The robot's mast slides on two fixed posts, and something has to keep those posts from leaning sideways together. That is this part's job; we build two a year.

Measure up from the deck's top and across from the middle. The posts are 30 x 30 mm slotted profile, centred 38 mm either side. Their flat rear faces share one plane, and they rise to 349 mm. Their rear slots take M4 nuts at any height. Two short bars fit between the posts, at 58 and 273 mm, and need holding from behind with M4 screws 12 mm either side of centre. The deck is 2 mm sheet and continues behind the posts. When the robot brakes sideways the mast pushes with about 35 N at the posts' tops. Weight matters this high up.

Two posts lean together when the rectangle between them can turn into a parallelogram. A sheet across their rear faces stops that with less weight than a bar frame. I use 2 mm 5052, laser-cut and bent once.

It is 106 mm wide, from outer edge to outer edge of the posts, and 325 mm high. Each post gets four M4 screws spread over 300 mm, so the joint resists turning with a long lever. Four more holes hold the two short bars between the posts.

A 24 mm foot turns back onto the deck and takes three 4 mm rivets, so the sideways push also reaches the deck. Between the posts the sheet has three triangular windows. They save weight and leave sloping webs, where square windows would let the sheet rack.

The model, in build123d:

```python
"""Mast brace. Drawn from the deck's top, with its front face on y = 0."""

from build123d import *

CLEAR = {2: 2.4, 2.5: 2.9, 3: 3.4, 4: 4.5, 5: 5.5, 6: 6.6, 8: 9}  # ISO 273 medium
RIVET_HOLE = 4.1  # for ISO 15977 blind rivets, 4 mm
SHEET, BEND_R = 2, 2
DECK_Z = 195  # underside
DECK_TOP = DECK_Z + SHEET
PROFILE = 30
POST_X = 38
POST_Y = -1
BRACE_TOP = 522
BRACE_SCREWS = (210, 270, 390, 510)
BRACE_FOOT = 24
CROSS_BARS = (255, 470)
Z = Vector(0, 0, 1)
SIDES = (1, -1)
ON_BASE = (Align.CENTER, Align.CENTER, Align.MIN)
CUT = Mode.SUBTRACT


def outline(corners, mode=Mode.ADD):
    """A closed outline in the open sketch; a corner's third number is its radius."""
    face = Face(Wire.make_polygon([corner[:2] for corner in corners]))
    for x, y, *radius in corners:
        if radius:
            face = face.fillet_2d(radius[0], [face.vertices().sort_by_distance((x, y, 0))[0]])
    add(face, mode=mode)


def circles(d, points, mode=CUT):
    with Locations(*points):
        Circle(d / 2, mode=mode)


def bosses(d, points, way, length, mode=Mode.ADD):
    with Locations(*[Plane(point, z_dir=way) for point in points]):
        Cylinder(d / 2, length, align=ON_BASE, mode=mode)


def holes(d, points, way, depth):
    bosses(d, points, way, depth, CUT)


def folded(path, thickness=SHEET, radius=BEND_R):
    """The section of a bent sheet: path is its outer face, and the metal lies to the left."""
    points = [Vector(*point) for point in path]
    normals = [Z.cross(b - a).normalized() for a, b in zip(points, points[1:])]
    shifts = [normals[0], *[(m + n) / (1 + m.dot(n)) for m, n in zip(normals, normals[1:])], normals[-1]]
    outer = [path[0], *[(*point, radius + thickness) for point in path[1:-1]], path[-1]]
    inner = [tuple(point + shift * thickness)[:2] for point, shift in zip(points, shifts)]
    outline([*outer, inner[-1], *[(*point, radius) for point in inner[-2:0:-1]], inner[0]])


BRACE_Y = POST_Y + PROFILE / 2
BRACE_RIVETS = [(x, BRACE_Y + BRACE_FOOT - 9) for x in (-POST_X, 0, POST_X)]
CROSS_BAR_SCREWS = (-12, 12)

half, inner = POST_X + PROFILE / 2, POST_X - PROFILE / 2 + 4
low, high = [z - DECK_TOP for z in CROSS_BARS]
with BuildPart() as brace:
    with BuildSketch(Plane.YZ):
        folded([(0, BRACE_TOP - DECK_TOP), (0, 0), (BRACE_FOOT, 0)])
    extrude(amount=half, both=True)
    with BuildSketch(Plane.XZ):
        circles(CLEAR[4], [(side * POST_X, z - DECK_TOP) for side in SIDES for z in BRACE_SCREWS] + [(x, z) for x in CROSS_BAR_SCREWS for z in (low, high)], Mode.ADD)
        outline([(-inner, high + 18, 2), (inner, BRACE_TOP - DECK_TOP - 6, 2), (-inner, BRACE_TOP - DECK_TOP - 6, 2)])
        for top in (high - 20, high - 112):
            outline([(-inner, top, 3), (-inner, top - 80, 3), (inner - 6, top - 40, 3)])
    extrude(amount=-SHEET, mode=CUT)
    holes(RIVET_HOLE, [(x, y - BRACE_Y, 0) for x, y in BRACE_RIVETS], Z, SHEET)

result = brace.part
```
